Fill the gap between the top of a transformer's primary winding and the bobbin's upper flange, and hold the winding's six leads where they rise through it.

The bobbin's tube measures 35.4 × 57.2 mm with 1.5 mm corners. Primary and filling together must end at 50.8 × 75.0 mm with 12.2 mm corners, where a 0.4 mm barrier film is wound over both. The secondary outside that film stops 4.3 mm short of the flange. From primary to secondary, round the film's edge, we need 8 mm of creepage and a 4,500 V test.

The leads are enamelled wires in PTFE sleeves up to 1.0 mm across. From the coil's centre they rise at these places, in mm to the right and to the front: (−10.1, 29.2), (−4.9, 29.9), (−2.9, 29.9), (2.9, 34.0), (4.9, 35.2) and (10.1, 36.9). They are bent and soldered later, and that pull must not reach the winding. The coil is varnished and baked. Yearly need: 20,000.

Creepage sets the height. The film gives 0.4 mm of the path and the secondary's margin 4.3 mm, so 8.0 − 0.4 − 4.3 = 3.3 mm is left for this one. That is the nominal size, with nothing to spare for winding tolerance. Where the leads pass, the separation rests on their sleeves.

I build it from narrow film tape, wound on the bobbin along with the primary's layers. Each lead is laid in place as its layer is reached, and the next turns go over it. That steadies the sleeve, but it is no strain relief: varnish doesn't bond to PTFE, and the wire can slide inside. The margin as drawn therefore doesn't keep the pull off the winding. Before it is made, each lead needs a strip of adhesive polyester tape, 5 mm wide, looped over the enamelled wire where it bends up into the sleeve. Its two tails run 15 mm down the winding, under the next turns or, at the last lead, under the barrier film. Varnish bonds to this strip and to the enamel, so the strip takes the pull. 

The ring grows from the tube to 50.8 × 75.0 mm, level with the winding, so the barrier film lies on one even surface. Six passages of 1.1 × 1.5 mm run through its full height. The narrow way leaves a 1.0 mm sleeve only 0.1 mm of play. Passages in the two close pairs keep at least 0.9 mm of tape between them. The innermost passage opens onto the tube and the outermost onto the barrier.

The part in FreeCAD (millimetres):

```python
"""Primary lead margin, upward from the winding's top edge; the coil's front is toward -Y."""

import FreeCAD as App
import Part
from FreeCAD import Vector
import math

CORE_W = 96
STACK = 54
LEG = CORE_W / 6
TUBE_X = LEG + 1.7
TUBE_Y = STACK / 2 + 1.6
TUBE_R = 1.5
PITCH = 7.5
PRIMARY_MARGIN = 3.3
ROUNDING = 1.2  # the wire lies tight at the corners and bows 9% on the flats, so the radius grows faster than the build
CROSSOVER = 1.2  # more build outside the core, where the primary's taps cross its layers
PRIMARY_INNER, PRIMARY_OUTER, BARRIER = (0, 5.2), (5.2, 7.7), (7.7, 8.1)  # 8 and 5 layers of wire
TAP_0, TAP_400 = 1.1, 7.2  # build at which the 0 V and 400 V leads leave their layers
PASSAGE_W, PASSAGE_L, LEAD_IN = 1.1, 1.5, 0.5  # room of a sleeve under the tape, and its middle from a winding's face
LEADS = [  # pole, flank of its hook along x, build
    (2, 1, PRIMARY_INNER[0] + LEAD_IN),
    (1, -1, TAP_0), (1, 1, TAP_0),  # the two legs of the tap's loop
    (4, -1, PRIMARY_INNER[1] - LEAD_IN),
    (4, 1, PRIMARY_OUTER[0] + LEAD_IN),
    (3, -1, TAP_400),
]
POLE_X = 3.6
BAR_T = 0.91
MODULES = [-PITCH, PITCH]  # x: primary in front
POLE_AT = [x - s * POLE_X for x in MODULES for s in (-1, 1)]


def contour(build):
    """Half width, half depth and corner radius of the coil at this build."""
    head = build + CROSSOVER * min(1, build / BARRIER[0])
    return TUBE_X + build, TUBE_Y + head, TUBE_R + ROUNDING * head


def block(build, height):
    """The coil's contour at this build, as a solid block."""
    x, y, radius = contour(build)
    box = Part.makeBox(2 * x, 2 * y, height, Vector(-x, -y, 0))
    return box.makeFillet(radius, [e for e in box.Edges if e.BoundBox.ZLength > height / 2])


def on_head(x, build):
    """How far out the coil's front or rear lies, at this x and build."""
    half_x, half_y, radius = contour(build)
    return half_y - radius + math.sqrt(radius ** 2 - max(0, abs(x) - half_x + radius) ** 2)


def lead_at(pole, flank, build):
    """Where a lead rises, in plan: in line with one flank of its pole's hook."""
    x = POLE_AT[pole - 1] + flank * (BAR_T + PASSAGE_W) / 2
    return Vector(x, -on_head(x, build), 0)


def passage(place, height):
    """Room for a sleeved lead: a slot along y, through the margin."""
    r = PASSAGE_W / 2
    y = PASSAGE_L / 2 - r
    outline = Part.Wire([
        Part.Arc(Vector(r, y, 0), Vector(0, y + r, 0), Vector(-r, y, 0)).toShape(),
        Part.LineSegment(Vector(-r, y, 0), Vector(-r, -y, 0)).toShape(),
        Part.Arc(Vector(-r, -y, 0), Vector(0, -y - r, 0), Vector(r, -y, 0)).toShape(),
        Part.LineSegment(Vector(r, -y, 0), Vector(r, y, 0)).toShape(),
    ])
    return Part.Face(outline).extrude(Vector(0, 0, height)).translated(place)


result = block(BARRIER[0], PRIMARY_MARGIN).cut(block(0, PRIMARY_MARGIN))
for lead in LEADS:
    result = result.cut(passage(lead_at(*lead), PRIMARY_MARGIN))

Part.show(result)
```
